A sample shelf has to hang on an upright frame plate and be movable in height by steps of 20 mm; this piece joins the two. The plate has a pocket 200 mm wide with two columns of M5 threads, 94 mm either side of centre at 20 mm pitch. The shelf lies on this piece's top face, fixed by M3 screws 70 mm either side of centre and 5 mm forward of the pocket's floor. A 10 mm wide supporting rib meets its front face on the centre line, with M5 threads 13 and 39 mm below the top. A 50 N load at the shelf's front edge, 208 mm forward, tips the joint. The yearly need is two, for indoor use.

The tipping moment is 50 N × 208 mm = 10.4 N m. A milled 6061-T6 plate, 199.4 x 56 x 10 mm, spreads it over the pocket's floor.

Four M5 clearance holes sit 8 and 48 mm below the top, two pitches apart, so they match the threads at every step. The upper pair is 48 mm above the lower edge and carries 10.4 / (2 × 0.048) = 108 N a screw.

The rib's screws enter from behind. That face must lie flat on the plate, so their heads are sunk 5.5 mm, leaving 4.5 mm of metal under them. This means the rib goes on before the plate is hung.

The M3 threads for the shelf stand in the middle of the 10 mm top edge.

CAD program (build123d, mm):

```python
"""Shelf back, drawn where it hangs.

x = 0 is the centre line, y = 0 the frame plate's front face with y running to the rear, and z = 0 the bench.
The pocket's floor is at y = 3 and this piece's top at z = 261.
"""

from build123d import *

POCKET_DEEP = 3
ROW_X = 94
ROW_Z = 113
ROW_PITCH = 20
SHELF_Z = 271
SHELF_T = 10
SHELF_HALF = 99.7
SHELF_BACK_T = 10
SHELF_BACK_Z = 205
SHELF_ROWS = (5, 7)
SHELF_REAR_X = 70
RIB_SCREW_Z = (222, 248)
PITCH = {3: 0.5, 4: 0.7, 5: 0.8, 6: 1, 8: 1.25, 10: 1.5}
CLEAR = {3: 3.4, 4: 4.5, 5: 5.5, 6: 6.6, 8: 9}
SINK = {3: 6.2, 4: 8, 5: 9.5, 6: 11, 8: 14.5}
Y = Vector(0, 1, 0)
Z = Vector(0, 0, 1)
UP = (Align.CENTER, Align.CENTER, Align.MIN)
CUT = Mode.SUBTRACT


def row_z(k):
    return ROW_Z + k * ROW_PITCH


def block(xs, ys, zs, mode=Mode.ADD):
    with Locations((min(xs), min(ys), min(zs))):
        Box(abs(xs[1] - xs[0]), abs(ys[1] - ys[0]), abs(zs[1] - zs[0]), align=Align.MIN, mode=mode)


def pair(half, middle=0):
    return middle - half, middle + half


def pin(spots, way, d, length, mode=Mode.ADD):
    with Locations(*[Plane(spot, z_dir=way) for spot in spots]):
        Cylinder(d / 2, length, align=UP, mode=mode)


def lead_in(spots, way, d, size):
    with Locations(*[Plane(spot, z_dir=way) for spot in spots]):
        Cone(d / 2 + size, d / 2, size, align=UP, mode=CUT)


def bore(spots, way, d, depth, lead=0):
    pin(spots, way, d, depth, CUT)
    if lead:
        lead_in(spots, way, d, lead)


def tapped(spots, way, m, engaged):
    """A blind thread for a screw that enters by `engaged`, with room for the tap's lead."""
    bore(spots, way, m, engaged + 1.6 * PITCH[m])
    bore(spots, way, round(m - PITCH[m] + 0.01, 1), engaged + 3.4 * PITCH[m])


def counterbored(spots, way, m, depth, sunk=None):
    bore(spots, way, CLEAR[m], depth)
    bore(spots, way, SINK[m], sunk or m + 0.5)


SHELF_UNDER = SHELF_Z - SHELF_T
SHELF_BACK_Y = POCKET_DEEP - SHELF_BACK_T
SHELF_REAR_Y = POCKET_DEEP - SHELF_BACK_T / 2

with BuildPart() as back:
    block(pair(SHELF_HALF), (SHELF_BACK_Y, POCKET_DEEP), (SHELF_BACK_Z, SHELF_UNDER))
    bore([(x, SHELF_BACK_Y, row_z(k)) for x in pair(ROW_X) for k in SHELF_ROWS], Y, CLEAR[5], SHELF_BACK_T)
    counterbored([(0, POCKET_DEEP, z) for z in RIB_SCREW_Z], -Y, 5, SHELF_BACK_T)
    tapped([(x, SHELF_REAR_Y, SHELF_UNDER) for x in pair(SHELF_REAR_X)], -Z, 3, 6)

result = back.part
```
